Closing the right wheel gearbox of a robot cleaner, this part also carries the gearbox's outer pivot; 100,000 are needed a year, for a greased gear train near dusty floors. With the origin on the motor axis at the case floor, x toward the axle, y down and z away from the motor, the case is an 86 x 34 oval that ends at z = 16.2, with 4.6 mm pillars at (-11, 0), (0, -22) and (65.2, ±13), the second of which takes a 13.5 N spring at z = 9.5; 2 mm gear pins at x = 17.4 and 34.8 end at z = 17, their gears at z = 11.3 and 15.7, and a 4.8 mm axle at x = 52.2, whose gear also ends at z = 15.7, ends at z = 18, turns at 90 rpm and loads the cover with 33 N at peak. The gearbox swings 21° in a bore of 8.25 on the motor axis, with about 10 N on it; the bore's lower half is in the ABS chassis, from z = 20.8 to 24.8, and its upper half in an acetal strap, from z = 20.8 to 26.4. Elsewhere the chassis wall stands at z = 20.8.

Two things rub here: the axle's end turns in the cover, and the pivot swings in the chassis and its strap. Acetal runs on steel and ABS without a bush, and the like pair of pivot and strap wears little at 0.2 MPa and so slow a swing. Injection moulding makes plate, bearing and pivot in one piece.

The plate is 2 thick. The pivot is 8 in diameter, cored to about 4 to keep its wall even. Round the same core, the 12 mm collar at its root would be 4 thick and, with the plate, 4.5 high, so it would sink and might hide voids. The core therefore widens to 8 from the inside up to z = 18.7, which leaves 2 all round. With 10 N acting 3 mm from its shoulder, the pivot's stress stays below 1 MPa. The axle bears over 1.3 mm, which makes 5 MPa at 33 N, for moments only.

The first gear pin gets a round hole of 2.05 and the second a slot 2.4 long, so small errors in spacing don't jam the cover during assembly. Chamfers lead in both pins and the axle. A boss 4.7 high over the first gear and low pads over the other two end 0.2 from the gears. The axle's 5 mm hole is closed outside, which keeps dust out and grease in.

The model, in FreeCAD:

```python
"""Right gear cover."""

from math import radians, tan
import FreeCAD as App
import Part
from FreeCAD import Vector

RIB = 2  # inner walls and small housings
DRAFT = 0.6
SMALL_SCREW = dict(d=2.2, length=6.5, head=4.2, high=1.83, pilot=1.8, clear=2.6, boss=4.6)
MODULE = 0.6
PINION_TEETH = 12
WHEEL_TEETH = 46
STAGE = MODULE * (PINION_TEETH + WHEEL_TEETH) / 2
ARM = 3 * STAGE
CASE_X, CASE_R, CASE_H = 100.5, 17, 16.2  # the gearbox's own z runs outward from CASE_X
GEAR_Z = 2.8
GEAR_L = 8.5
PIN_D = 2
PIN_L = 18
PIN_Z = -1
AXLE_D = 5
AXLE_ENDS = (-18, 18)
AXLE_TIP_D = 4.8
TRUNNION_D = 8
LUG = 22
CASE_SCREWS = [(-11, 0), (0, LUG), (ARM + 13, 13), (ARM + 13, -13)]
WELL_OUT_X = 121.3


def slope(angle):
    return tan(radians(angle))


def oval(x, y, length, width, turn=0):
    r, s = width / 2, (length - width) / 2
    wire = Part.Wire([
        Part.LineSegment(Vector(-s, -r, 0), Vector(s, -r, 0)).toShape(),
        Part.Arc(Vector(s, -r, 0), Vector(s + r, 0, 0), Vector(s, r, 0)).toShape(),
        Part.LineSegment(Vector(s, r, 0), Vector(-s, r, 0)).toShape(),
        Part.Arc(Vector(-s, r, 0), Vector(-s - r, 0, 0), Vector(-s, -r, 0)).toShape(),
    ])
    face = Part.Face(wire)
    face.Placement = App.Placement(Vector(x, y, 0), App.Rotation(Vector(0, 0, 1), turn))
    return face


def prism(face, z0, z1):
    """The face at z0, drawn to z1."""
    return face.translated(Vector(0, 0, z0)).extrude(Vector(0, 0, z1 - z0))


def peg(x, y, d, z0, z1, draft=DRAFT):
    """A round of diameter d at z0 that narrows toward z1; a negative draft widens it."""
    base, axis, h = Vector(x, y, z0), Vector(0, 0, z1 - z0), abs(z1 - z0)
    if draft:
        return Part.makeCone(d / 2, d / 2 - h * slope(draft), h, base, axis)
    return Part.makeCylinder(d / 2, h, base, axis)


def through(x, y, screw, z0, z1):
    return peg(x, y, screw["clear"], z0, z1, 0)


def lead_in(x, y, d, mouth, depth):
    """A chamfer of 30 degrees at the mouth of a hole."""
    return peg(x, y, d + 2 * abs(depth) * slope(30), mouth, mouth + 1.2 * depth, 30)


def case_outline():
    return oval(ARM / 2, 0, ARM + 2 * CASE_R, 2 * CASE_R)


def case_plate(z0, z1):
    """The plate of floor and cover: the case with its screw ears and the spring's lug."""
    plate = prism(case_outline(), z0, z1)
    ears = [peg(x, y, SMALL_SCREW["boss"] + 0.8, z0, z1, 0) for x, y in CASE_SCREWS[2:]]
    return plate.multiFuse([prism(oval(0, LUG - 5, 17, 7, 90), z0, z1)] + ears).removeSplitter()


def make_left_gear_cover():
    face, shoulder, end = CASE_H + RIB, WELL_OUT_X - 0.1 - CASE_X, WELL_OUT_X + 6 - CASE_X
    cover = case_plate(CASE_H, face)
    cover = cover.multiFuse([
        peg(0, 0, TRUNNION_D + 4, face, shoulder, 0),
        peg(0, 0, TRUNNION_D, shoulder, end),
        peg(STAGE, 0, 5, GEAR_Z + GEAR_L + 0.2, CASE_H, -DRAFT),
        peg(2 * STAGE, 0, 5, CASE_H - 0.3, CASE_H, 0),
        peg(ARM, 0, AXLE_D + 4, CASE_H - 0.3, CASE_H, 0),
        peg(ARM, 0, AXLE_D + 4, face, face + 1.6, 0),
    ]).removeSplitter()
    cuts = [
        peg(0, 0, TRUNNION_D - 4, end - 1.8, CASE_H - 1, -DRAFT),
        peg(ARM, 0, AXLE_TIP_D + 0.2, CASE_H - 1, AXLE_ENDS[1] + 0.6, 0),
    ]
    cuts += [through(x, y, SMALL_SCREW, CASE_H, face) for x, y in CASE_SCREWS]
    cuts += [peg(0, 0, TRUNNION_D, shoulder - RIB, CASE_H - 1, -DRAFT)]  # the wider core keeps the collar as thin as the plate
    # a hole and a slot take the pins' ends
    cuts += [
        peg(STAGE, 0, PIN_D + 0.05, 1, PIN_Z + PIN_L + 0.2, 0),
        prism(oval(2 * STAGE, 0, PIN_D + 0.4, PIN_D + 0.05), 1, PIN_Z + PIN_L + 0.2),
    ]
    cuts += [
        lead_in(STAGE, 0, PIN_D, GEAR_Z + GEAR_L + 0.2, 1),
        lead_in(2 * STAGE, 0, PIN_D + 0.3, CASE_H - 0.3, 0.4),
        lead_in(ARM, 0, AXLE_TIP_D + 0.2, CASE_H - 0.3, 0.4),
    ]
    for tool in cuts:
        cover = cover.cut(tool)
    return cover.removeSplitter()


part = make_left_gear_cover()

result = part.mirror(Vector(0, 0, 0), Vector(0, 1, 0))
Part.show(result)
```
